- The outer wall round a robot's control head: top, sides and underside.
- Back plate: 293 x 206 mm with 25 mm corners, leaning back 15 degrees. The screen in front leans alike.
- Screen: glass 250 x 162 mm, in a face plate welded into the front. Its case reaches 20 mm behind the face.
- Mast: 165 mm wide, enters from below through the middle.
- Stop button and buzzer: both on top, for 22.3 mm holes, reaching 40 mm down.
- Speakers: two, 48 x 120 x 20 mm, one inside each side wall, leaning with the head. Sound must get out.
- Load: a 150 N push on the head.
- Used indoors, and touched all day.
- 300 a year.

I make the wall from one strip of 1.5 mm DC01, laser-cut flat with all its openings and rolled at four corners to a 25 mm radius. The strip's two ends stop at the mast, 1.25 mm clear on each side, so there is no seam to weld and grind.

The band is 294 mm wide and 200 mm high. That leaves 22 mm beside the glass, and room for the speakers next to the screen's case. Front and rear edges both lean 15 degrees and lie 85 mm apart, measured level. In the flat strip the edges therefore step over from bottom to top.

The two 22.3 mm holes are 83 mm to either side of the middle, so a hand striking the stop button misses the buzzer. Each side has 92 slots of 6 x 1.5 mm for the sound. They lean with the head.

The part in CadQuery (millimetres):

```python
"""Head band."""

from math import radians, tan
import cadquery as cq

SIDES = (1, -1)  # left, right
PANEL_HOLE = 22.3
SKIN = 1.5
MAST_W = 165
HEAD_X = 343
HEAD_W = 294
HEAD_H = 200
HEAD_D = 85
HEAD_R = 25
HEAD_LEAN = 15
LEAN = tan(radians(HEAD_LEAN))
HEAD_NOTCH = MAST_W + 2.5
BUTTON_X, BUTTON_Y = 328, 83
GRILLE_X, GRILLE_PITCH, GRILLE_RISE, GRILLE_SLOT = 21, 5, 10.7, (6, 1.5)
GRILLE_COLUMNS = [(39, 10), (38, 10), (37, 11), (41, 10), (45, 10), (43, 10), (42, 11), (46, 10), (49, 10)]  # lowest slot, count
GRILLE = [(GRILLE_X + k * GRILLE_PITCH - (z + n * GRILLE_RISE) * LEAN, z + n * GRILLE_RISE) for k, (z, count) in enumerate(GRILLE_COLUMNS) for n in range(count)]

inside = (
    cq.Workplane("XY", origin=(0, 0, HEAD_H / 2))
    .box(2 * HEAD_H, HEAD_W - 2 * SKIN, HEAD_H - 2 * SKIN)
    .edges("|X")
    .fillet(HEAD_R - SKIN)
)
notch = cq.Workplane("XY").box(2 * HEAD_H, HEAD_NOTCH, HEAD_R)
side_view = (
    cq.Workplane("XZ")
    .polyline([(0, 0), (HEAD_D, 0), (HEAD_D - HEAD_H * LEAN, HEAD_H), (-HEAD_H * LEAN, HEAD_H)])
    .close()
    .extrude(HEAD_W, both=True)
)
buttons = (
    cq.Workplane("XY", origin=(0, 0, HEAD_H))
    .pushPoints([(BUTTON_X - HEAD_X, s * BUTTON_Y) for s in SIDES])
    .circle(PANEL_HOLE / 2)
    .extrude(-2 * SKIN)
)
grille = (
    cq.Workplane("XZ")
    .pushPoints(GRILLE)
    .slot2D(*GRILLE_SLOT, 90 + HEAD_LEAN)
    .extrude(HEAD_W, both=True)
)

band = (
    cq.Workplane("XY")
    .box(2 * HEAD_H, HEAD_W, HEAD_H, centered=(True, True, False))
    .edges("|X")
    .fillet(HEAD_R)
    .cut(inside)
    .cut(notch)
    .intersect(side_view)
    .cut(buttons)
    .cut(grille)
)

result = band
```
